Please draw the frame that carries a reader's flap door and keeps room light out of its dark chamber. Datum: hinge line's middle; x right, y inward, z up, mm.

The chamber wall is at y 14.5 and ends at z 41, where the deck's edge lies flush on it. Its doorway is 168 wide from z 6.5 to 34.6, corner radii 3.5 below and 12 above. M3 screws reach 6 past it at (0, −4), (±76, −4) and (±81.5, 36.7). The housing leaves 190×59 about z 20, behind y −5.5.

The door, 178×45.5×6, shuts at y ±3 and z −3 to 42.5 and opens 105° on 3 mm pins, knurled to 3.3 over their outer 4.5 mm. Four springs round the pins, at x ±67 and ±84.5, each anchor a 0.5 mm leg, which points inward 1.9 left of there at z 1.95 and ends at y 10. Its 4×4 magnets are at (0, 39), (±60, 39) and, for a 4 mm round sensor, (−85.5, 34). Foam 2×2 seals the doorway front and back. A blocked drawer loads each pin with 24 N. 200 a year.

The door must close onto soft foam by a set amount, and swing without fouling its frame. I mill the frame from black ABS, 189 × 58 × 19 mm; 200 a year would hardly repay a mould.

A recess of 179 × 47.5 mm leaves the door 0.5 mm at its sides and top. Below the hinge line it goes down 4.5 mm, because the door's lower edge swings on 3 × √2 = 4.2 mm. That isn't enough for the 105°: the recess's lower corners, of radius 2.1 mm, are only 3.8 mm down at the door's sides, which strike them at 99°. The recess must go down 5.5 mm instead; that leaves the door 0.4 mm there at 105°, and the frame 3.5 mm below the recess. The recess floor lies 1.5 mm behind the shut door, which squeezes the 2 mm foam by 25%, and a ledge along the top stops the door there. A 1.5 mm recess at the back does the same for the other foam.

Three magnets stand 1.1 mm out of the floor, so they end 0.4 mm from the door's. The 10 mm behind the floor takes the sensor, under a 2 mm skin, and M3 threads 7 mm deep. Side walls of 5 mm hold the pins at an average of 24 / (3 × 5) = 1.6 MPa.

The part in CadQuery (millimetres):

```python
"""Bezel."""

import cadquery as cq

SKIRT = 54
BEZEL_Y, BEZEL, BEZEL_Z = -211, (189, 58), 97
DOOR_T = 6
DOOR_SET = 1.5
DOOR_Z = 77
NOTCH_X = (-84.5, -67, 67, 84.5)
RECESS, RECESS_Z, GASKET_T, GASKET_W = (179, 47.5), 96.25, 2, 2  # behind the door; soft foam, 10 to 20 kPa at 25%
GASKET_ROOM = 0.75 * GASKET_T
MOUTH_W, SILL, LINTEL, MOUTH_R = 168, 83.5, 111.6, (3.5, 12)  # the lintel keeps out plates too tall for the reader
BEZEL_HOLES, DOOR_STOP = [(x, 73) for x in (-76, 0, 76)] + [(x, 113.7) for x in (-81.5, 81.5)], 1.7
MAGNET, MAGNET_GAP, MAGNETS = (4, 4), 0.4, [(x, 39) for x in (-60, 0, 60)]  # they draw the door onto its gasket
SENSED, HALL, HALL_Y, HALL_SEAT = (-85.5, 34), (4, 15), 8.5, 9.5  # a further magnet in the door, and the sensor behind it
COIL_R = 1.95
COIL_TURNS = 6.75
COIL_PITCH = 0.55
PLATE_T = 6
LAP = 2
WALL_H = 60
Y0 = -186
FLOOR = SKIRT + PLATE_T
WALL_Z = FLOOR - LAP
WALL_TOP = WALL_Z + WALL_H
PITCH = {2.5: 0.45, 3: 0.5, 4: 0.7, 5: 0.8, 6: 1, 8: 1, 12: 1.5}
PIN_BORE = 3.05

DOOR_Y = BEZEL_Y + DOOR_SET + DOOR_T / 2


def mouth(grow=0):
    """The drawer's way out, about the middle of the door's hinge line."""
    return (
        cq.Sketch()
        .push([(0, (SILL + LINTEL) / 2 - DOOR_Z)])
        .rect(MOUTH_W + 2 * grow, LINTEL - SILL + 2 * grow)
        .reset()
        .vertices("<Y")
        .fillet(MOUTH_R[0] + grow)
        .reset()
        .vertices(">Y")
        .fillet(MOUTH_R[1] + grow)
        .reset()
    )


def rounded(width, height, z, radius):
    return cq.Sketch().push([(0, z)]).rect(width, height).reset().vertices().fillet(radius).reset()


def upright(y):
    """The XZ plane at y; its normal points out of the front."""
    return cq.Workplane("XZ", origin=(0, y, 0))


def tapped(plane, points, d, depth):
    """A blind thread over its deeper core hole."""
    thread = plane.pushPoints(points).circle(d / 2).extrude(depth)
    core = plane.pushPoints(points).circle((d - PITCH[d]) / 2).extrude(depth + 2 * PITCH[d])
    return thread.union(core)


RECESS_Y, MAGNET_Y = DOOR_T / 2 + GASKET_ROOM, DOOR_T / 2 + MAGNET_GAP
BEZEL_FACE, BEZEL_BACK = -DOOR_SET - DOOR_T / 2, Y0 - PLATE_T - DOOR_Y
COIL_L = COIL_TURNS * COIL_PITCH

front, back = upright(BEZEL_FACE), upright(BEZEL_BACK)
left = cq.Workplane("YZ", origin=(-BEZEL[0] / 2, 0, 0))
right = cq.Workplane("YZ", origin=(BEZEL[0] / 2, 0, 0))

bezel = front.placeSketch(rounded(*BEZEL, BEZEL_Z - DOOR_Z, 1.5)).extrude(BEZEL_FACE - BEZEL_BACK)
bezel = bezel.cut(front.placeSketch(mouth()).extrude(BEZEL_FACE - BEZEL_BACK))

# room for the gasket on the front wall, and for the deck's edge
bezel = bezel.cut(back.placeSketch(mouth(GASKET_W + 0.2)).extrude(GASKET_ROOM))
bezel = bezel.cut(
    back.moveTo(0, WALL_TOP - 0.5 - DOOR_Z).rect(*BEZEL, centered=(True, False)).extrude(GASKET_ROOM)
)

bezel = bezel.cut(
    front.placeSketch(rounded(*RECESS, RECESS_Z - DOOR_Z, 2.1)).extrude(BEZEL_FACE - DOOR_T / 2)
)
# leaves a ledge at the top, which stops the door
bezel = bezel.cut(
    front.placeSketch(
        rounded(RECESS[0], RECESS[1] - DOOR_STOP, RECESS_Z - DOOR_Z - DOOR_STOP / 2, 2.1)
    ).extrude(BEZEL_FACE - RECESS_Y)
)

bezel = (
    bezel
    .cut(upright(MAGNET_Y).pushPoints(MAGNETS).circle((MAGNET[0] + 0.1) / 2).extrude(-MAGNET[1]))
    .cut(left.moveTo(HALL_Y, SENSED[1]).circle((HALL[0] + 0.1) / 2).extrude(HALL_SEAT))
    .cut(left.circle(PIN_BORE / 2).extrude(6))
    .cut(right.circle(PIN_BORE / 2).extrude(-6))
    .cut(
        upright(RECESS_Y)
        .pushPoints([(x - COIL_L / 2, COIL_R) for x in NOTCH_X])
        .circle(1 / 2)
        .extrude(-7)
    )
    .cut(tapped(back, [(x, z - DOOR_Z) for x, z in BEZEL_HOLES], 3, 7))
)

result = bezel
```
